Design the elbow link of a small robot arm. It turns in the upper arm's fork and carries the drive that rolls the forearm. Datum: the roll axis, x forward; the elbow axis crosses 30 mm below it at x = 0.

- The fork gap is 115 mm wide. Everything behind the elbow axis, with a rear cap, must swing within 118 mm of it.
- Elbow drive, right: output face 52 mm from the middle, 62 mm pilot, eight M6 on 42 mm; round it the drive's fixed case, 80 mm across, reaches in to 55.5 mm from the middle. Left: a ball bearing 72 mm outside and 9 mm wide, its outer face 56 mm from the middle.
- Roll reducer: flange seat at x = 80, 58 mm pilot, 76 mm flange, eight M3 on 68 mm. The forearm starts at x = 99.
- Roll motor: 40 mm square, 104 mm long, 45 mm below the roll axis, on a plate with two M5 screws; fitted from the rear.
- A 13 mm cable bundle enters through the left bearing and leaves along the roll axis.
- Elbow stops: a 16 mm buffer on each side, on an M5 screw at x = 77, 8.5 mm below the roll axis; its seat is 56 mm from the middle.
- Elbow zero: a 5 mm pin from the left, 48 mm straight above the elbow axis.
- Peak torque at the elbow: 110 N m. Quantity: 150 a year.

The roll motor sits under its axis and has to come out backward, so the housing is a tube that is open at both ends: a flat face behind for the cap, and the reducer's mouth in front. Across it lies a hub, 112 mm in diameter, for the elbow axis. Its faces are 112 mm apart, which leaves 1.5 mm to each cheek.

With that much inside, casting is the natural way: A356 round a single sand core, with 5 mm walls, and 6 to 7 mm round the hub. The hub is cored out too, so that it doesn't become a thick lump beside thin walls.

The front neck is 90 mm across. Round the 78 mm recess for the reducer's flange that still leaves 6 mm. The motor plate's two seats face backward at x = 29, so their screws can be reached through the open rear.

Eight M6 on 42 mm carry 110 / 0.021 = 5.2 kN in all, within their friction. The bearing seat is bored 0.035 mm tight. Milling is from five sides.

The part in CadQuery (millimetres):

```python
"""Elbow housing."""

import math

import cadquery as cq

ELBOW_OFFSET = 30  # J3 to J4
CENTRE, ELBOW_J3 = (0, 0), (0, -ELBOW_OFFSET)
WALL = 6  # cast wall round the hub
STOCK = 2  # left on cast faces for machining
DRAFT = math.tan(math.radians(1.2))  # from the middle plane of each casting
LEAD = 0.5  # lead-in chamfers
BEARING_PRESS = 0.035
GAUGE, GAUGE_DEPTH = 5, 8  # one ground pin or key sets J1, J2, J3 and J5 to zero
PITCH = {3: 0.5, 4: 0.7, 5: 0.8}
CLEAR = {6: 6.6}
WAYS = {"+X": (1, 0, 0), "-X": (-1, 0, 0), "+Y": (0, 1, 0), "-Y": (0, -1, 0), "+Z": (0, 0, 1), "-Z": (0, 0, -1)}


def polar(radius, angle, about=CENTRE):
    return about[0] + radius * math.cos(math.radians(angle)), about[1] + radius * math.sin(math.radians(angle))


def bolt_circle(diameter, count, about=CENTRE):
    return [polar(diameter / 2, (k + 0.5) * 360 / count, about) for k in range(count)]


def oblong(u0, v0, u1, v1, r):
    """The corner circles of a rounded rectangle."""
    return [(u0 + r, v0 + r, r), (u1 - r, v0 + r, r), (u1 - r, v1 - r, r), (u0 + r, v1 - r, r)]


def sheet_plane(way, level):
    """The plane across an axis: its two coordinates are (y, z), (x, z) or (x, y)."""
    name, origin = {"X": ("YZ", (level, 0, 0)), "Y": ("XZ", (0, level, 0)), "Z": ("XY", (0, 0, level))}[way[-1]]
    return cq.Plane.named(name, origin)


def on(way, level, at=CENTRE, angle=0):
    """A place on a face that looks this way, with its x turned by angle in that face's coordinates."""
    plane = sheet_plane(way, level)
    u, v = polar(1, angle)
    return cq.Plane(plane.toWorldCoords(at), plane.xDir * u + plane.yDir * v, WAYS[way])


def contour(way, level, circles, grow=0):
    """A band laid anticlockwise round circles (u, v, r)."""
    normals = [math.degrees(math.atan2(b[1] - a[1], b[0] - a[0]) - math.acos((a[2] - b[2]) / math.dist(a[:2], b[:2])))
               for a, b in zip(circles, [*circles[1:], circles[0]])]
    outline = cq.Workplane(sheet_plane(way, level))
    for k, (u, v, r) in enumerate(circles):
        first = normals[k - 1]
        turn = (normals[k] - first) % 360
        start, middle, end = [polar(r + grow, first + turn * part, (u, v)) for part in (0, 0.5, 1)]
        outline = outline.lineTo(*start) if k else outline.moveTo(*start)
        outline = outline.threePointArc(middle, end)
    return outline.close()


def drafted(circles, half):
    """A side outline drawn out to both sides of the parting."""
    return cq.Solid.makeLoft([contour("Y", y, circles, (half - abs(y)) * DRAFT).val() for y in (-half, 0, half)], True)


def slab(circles, axis, start, end, grow=0):
    length = start - end if axis[-1] == "Y" else end - start
    return contour(axis, start, circles, grow).extrude(length)


def rod(axis, start, end, d, at=CENTRE):
    """Round bosses or cores along an axis."""
    way = ("+" if end > start else "-") + axis
    return cq.Workplane(on(way, start, at, 23)).circle(d / 2).extrude(abs(end - start))


def rib_section(x, half, low, high, fullness, taper, inset=0):
    """A rounded section across X, which narrows toward its top by taper and leans away from the parting."""
    middle, reach, half = (low + high) / 2, (high - low) / 2 - inset, half - inset
    points = []
    for k in range(13):
        across, up = polar(1, 90 - 15 * k)
        size = (abs(across) ** fullness + abs(up) ** fullness) ** (-1 / fullness)
        y = half * size * across * (1 - taper * ((1 + size * up) / 2) ** 2)
        points.append((y, middle + (reach - 1.3 * DRAFT * y) * size * up))
    edges = []
    for side in (1, -1):
        run = points[::side]
        edges.append(cq.Edge.makeSpline(
            [cq.Vector(x, side * y, z) for y, z in run],
            tangents=[cq.Vector(0, side, -side * 1.3 * DRAFT) * run[1][0], cq.Vector(0, -side, -side * 1.3 * DRAFT) * run[-2][0]],
            parameters=list(range(13)),
            scale=False,
        ))
    return cq.Wire.assembleEdges(edges)


def flowing(rows, inset=0):
    return cq.Workplane(obj=cq.Solid.makeLoft([rib_section(*row, inset) for row in rows]))


def laid_out(points, at, angle):
    """Points of a small layout, moved to at and turned."""
    return [polar(p[1], angle + 90, polar(p[0], angle, at)) for p in points]


def cutter(way, level, points, outline):
    """Turned tools from (diameter, height) points."""
    tool = cq.Workplane("XZ").polyline([(d / 2, z) for d, z in outline]).close().revolve(360, (0, 0), (0, 1)).val()
    return cq.Workplane().newObject([tool.moved(cq.Location(on(way, level, at, 31))) for at in points])


def facing(way, level):
    return cq.Workplane(on(way, level)).box(1400, 1400, 60, centered=(True, True, False))


def seat(way, level, top, d, at=CENTRE, mouth=None):
    """A round seat; mouth: lead-in there."""
    wall = [(d, abs(top - level))]
    if mouth is not None:
        height = abs(mouth - level)
        wall = [(d, height - LEAD), (d + 4 * LEAD, height + LEAD)]
    return cutter(way, level, [at], [(0, 0), (d, 0), *wall, (0, wall[-1][1])])


def pilot_hole(d, depth, kind):
    """Diameter and full depth of the drill."""
    if kind == "tap":
        return round(d - PITCH[d], 2), depth + 2 * PITCH[d] + 0.2
    return (d - 0.2, depth + 1) if kind == "ream" else (d, depth)


def holes(way, top, points, d, depth, kind="drill"):
    """Holes to drill, tap, ream or spotface."""
    pilot_d, full = pilot_hole(d, depth, kind)
    tip = 0 if kind == "spotface" else pilot_d / 2 * math.tan(math.radians(20))
    steps = [(pilot_d, -depth), (pilot_d, -full)] if pilot_d != d else []
    return cutter(way, top, points, [(0, 0), (d, 0), (d, -depth), *steps, (0, -full - tip)])


GEAR = {
    "J3": {"out_d": 62, "body_d": 80, "out_bolts": (42, 8, 6)},
    "J4": {"flange_d": 76, "cover_d": 58, "flange": (14, 22), "case_bolts": (68, 8, 3)},
}
HUB = 56  # hub faces, from the middle plane
BEARING_D, BEARING_WIDTH = 72, 9
OUTPUT = {"J3": -52, "J4": 102}  # output faces
OUTPUT_WEB = 8
MOTOR_FACE, PLATE_THICKNESS = 25, 4
BELT, BELT_ANGLE = 44.9, 90  # from motor to reducer
MOTOR_AT = polar(-BELT, BELT_ANGLE)
MOTOR_SLOTS = laid_out([(4, -27), (4, 27)], MOTOR_AT, BELT_ANGLE)
J3_GAUGE = (48, 0)
ELBOW_BACK, J4_SEAM, ELBOW_HUB_D, ELBOW_WALL = -63, 98, 112, 5
HUB_CORE_HALF = 38  # the hub is cored out between its two faces
ELBOW_END = (53, -80, 39, 4.2, 0.36)
ELBOW_ROWS = [(ELBOW_BACK - 3, *ELBOW_END), (-22, 51, -81, 40, 4.2, 0.28), (18, 48, -80, 41, 4, 0.16), (48, 47, -74, 42, 3.5, 0.08),
              (74, 46, -56, 44, 2.9, 0.02), (J4_SEAM + 3, 45, -45, 45, 2.5, 0)]
CAP_SCREWS = [(-24, 26), (24, 26), (-36, -66), (36, -66)]
ELBOW_PLATE_AT, ELBOW_PAD = (48, 0), 43
OVAL_LENGTH = 48
OVAL_WIDTH = 15
OVAL_SCREWS = [(0, -17), (0, 17)]
BUFFER_AT = (77, -8.5)
BUFFER_LUG, LUG_HOLE = [(46, -30, 6), (62, -53, 5), (69, -50, 5), (*BUFFER_AT, 9.5), (54, -8, 4)], (63, -51)
MARK_SIZE, MARK_CORNER, MARK_FACE, MARK_BOSS = (7, 12), 1.7, -46, 26
MARK_X = J4_SEAM - 3.5  # J4 zero mark
ELBOW_CLAMP, ELBOW_EARTH, ELBOW_LUG_FACE = (36, -23), (-36, -23), -48
J4_SEAT = OUTPUT["J4"] - GEAR["J4"]["flange"][1]
J4_PLATE_SEAT = MOTOR_FACE + PLATE_THICKNESS


def oval(at, grow=0):
    reach = (OVAL_LENGTH - OVAL_WIDTH) / 2
    return [(at[0], at[1] + y, OVAL_WIDTH / 2 + grow) for y in (-reach, reach)]


def oval_pad(at, top):
    right, left = oval(at)
    pad = [right, (at[0] + 0.6, at[1], right[2]), left, (at[0] - 0.6, at[1], right[2])]
    return cq.Solid.makeLoft([contour("Z", z, pad, grow).val() for z, grow in ((top - 6, 3), (top + 1.5, 0.4))])


def mark_boss():
    boss = cq.Solid.makeCone((MARK_BOSS + 6) / 2, (MARK_BOSS - 3) / 2, 7)
    return boss.moved(cq.Location(on("-Y", MARK_FACE + 6, (J4_SEAM + 0.5, 0), 23)))


def elbow_skin():
    half = HUB + STOCK
    return (
        flowing(ELBOW_ROWS)
        .union(drafted([(*ELBOW_J3, ELBOW_HUB_D / 2), (0.5, ELBOW_J3[1], ELBOW_HUB_D / 2)], half))
        # where the hub meets the housing
        .edges()
        .filter(lambda e: e.BoundingBox().xlen > 0.1 and 1 < abs(e.Center().y) < half - 1)
        .fillet(4)
        .union(mark_boss())
        .intersect(cq.Workplane(obj=drafted(oblong(ELBOW_BACK - 1.2, -110, J4_SEAM + 1.2, 70, 10), half + 2)))
        .union(drafted(BUFFER_LUG, half - 0.5))
        .union(oval_pad(ELBOW_PLATE_AT, ELBOW_PAD))
    )


def elbow_room():
    """Inside of the elbow housing and of its hub"""
    hub = rod("Y", -HUB_CORE_HALF, HUB_CORE_HALF, ELBOW_HUB_D - 2 * WALL, ELBOW_J3).edges("%CIRCLE").fillet(WALL)
    room = (
        flowing(ELBOW_ROWS, ELBOW_WALL)
        .union(hub)
        .cut(cq.Workplane().box(122 - J4_SEAT, 120, 150, centered=False).translate((J4_SEAT - 12, -60, -90)))
        .cut(rod("Y", -56, OUTPUT["J3"] + OUTPUT_WEB + STOCK, 66, ELBOW_J3))
    )
    for y, z in MOTOR_SLOTS:
        room = room.cut(slab([(y + math.copysign(reach, y), z, 6) for reach in (1.5, 22)], "X", J4_PLATE_SEAT - 1, J4_SEAT))
    for y, z in (ELBOW_CLAMP, ELBOW_EARTH):
        room = room.cut(slab([(y, z, 6), (1.4 * y, z, 7)], "X", ELBOW_LUG_FACE - 1.5, ELBOW_LUG_FACE + 12))
    for y, z in CAP_SCREWS:
        room = room.cut(slab([(y, z, 5.5), (1.3 * y, z + math.copysign(12, z), 7)], "X", ELBOW_BACK - 4, ELBOW_BACK + 16))
    return (
        room
        .union(rod("X", J4_SEAT - 13, J4_SEAT + 3, GEAR["J4"]["cover_d"] - 2 * STOCK))
        .union(rod("X", J4_SEAT + STOCK, J4_SEAM + STOCK + 1, GEAR["J4"]["flange_d"] - STOCK))
        .union(rod("Y", 30, HUB + STOCK + 1, 60, ELBOW_J3))
    )


elbow = elbow_skin().cut(elbow_room())

# The hub that turns in a fork: output pilot on the right, bearing seat on the left
gear, face = GEAR["J3"], OUTPUT["J3"]
elbow = (
    elbow
    # hub faces
    .cut(facing("-Y", -HUB))
    .cut(facing("+Y", HUB))
    # room for the reducer
    .cut(seat("-Y", face - 2, -HUB, gear["body_d"] + 3, ELBOW_J3))
    # output pilot
    .cut(seat("-Y", face, face - 2, gear["out_d"], ELBOW_J3, mouth=face - 2))
    # output screws
    .cut(holes("-Y", face, bolt_circle(*gear["out_bolts"][:2], ELBOW_J3), CLEAR[gear["out_bolts"][2]], OUTPUT_WEB + STOCK + 1))
    # bearing seat
    .cut(seat("+Y", HUB - BEARING_WIDTH, HUB, BEARING_D - BEARING_PRESS, ELBOW_J3, mouth=HUB))
    # screw face
    .cut(seat("+Y", face + OUTPUT_WEB, HUB - BEARING_WIDTH, 54, ELBOW_J3))
    # J3 zero hole
    .cut(holes("+Y", HUB, [polar(J3_GAUGE[0], J3_GAUGE[1] + 90, ELBOW_J3)], GAUGE, GAUGE_DEPTH, "ream"))
    # bearing shoulder
    .cut(seat("+Y", 34, HUB - BEARING_WIDTH, 66, ELBOW_J3))
    # buffer screws
    .cut(holes("-Y", -HUB, [BUFFER_AT], 5, 9, "tap"))
    .cut(holes("+Y", HUB, [BUFFER_AT], 5, 9, "tap"))
    # accessory thread
    .cut(holes("-Y", -HUB, [LUG_HOLE], 4, 8, "tap"))
    # zero mark seat
    .cut(slab(oblong(MARK_X - MARK_SIZE[0] / 2, -MARK_SIZE[1] / 2, MARK_X + MARK_SIZE[0] / 2, MARK_SIZE[1] / 2, MARK_CORNER),
              "Y", MARK_FACE, MARK_FACE - 3, 0.05))
)

elbow = (
    elbow
    # cap face and screws
    .cut(facing("-X", ELBOW_BACK))
    .cut(holes("-X", ELBOW_BACK, CAP_SCREWS, 4, 10, "tap"))
    # bare seats and M4 threads for a cable clamp and an earth lug
    .cut(holes("-X", ELBOW_LUG_FACE - 3, [ELBOW_CLAMP, ELBOW_EARTH], 14, 3, "spotface"))
    .cut(holes("-X", ELBOW_LUG_FACE, [ELBOW_CLAMP, ELBOW_EARTH], 4, 7.5, "tap"))
    # motor plate seats and screws
    .cut(holes("-X", J4_PLATE_SEAT - 3, MOTOR_SLOTS, 18, 3, "spotface"))
    .cut(holes("-X", J4_PLATE_SEAT, MOTOR_SLOTS, 5, 10, "tap"))
    # J4 seam
    .cut(facing("+X", J4_SEAM))
    # reducer seat, pilot and screws
    .cut(seat("+X", J4_SEAT, J4_SEAM, GEAR["J4"]["flange_d"] + 2))
    .cut(seat("+X", J4_SEAT - 13, J4_SEAT, GEAR["J4"]["cover_d"], mouth=J4_SEAT))
    .cut(holes("+X", J4_SEAT, bolt_circle(*GEAR["J4"]["case_bolts"][:2]), 3, 13.5, "tap"))
    # plate seat and screws
    .cut(slab(oval(ELBOW_PLATE_AT, 2), "Z", ELBOW_PAD, ELBOW_PAD + 4))
    .cut(holes("+Z", ELBOW_PAD, laid_out(OVAL_SCREWS, ELBOW_PLATE_AT, 0), 3, 10, "tap"))
)

result = elbow
```
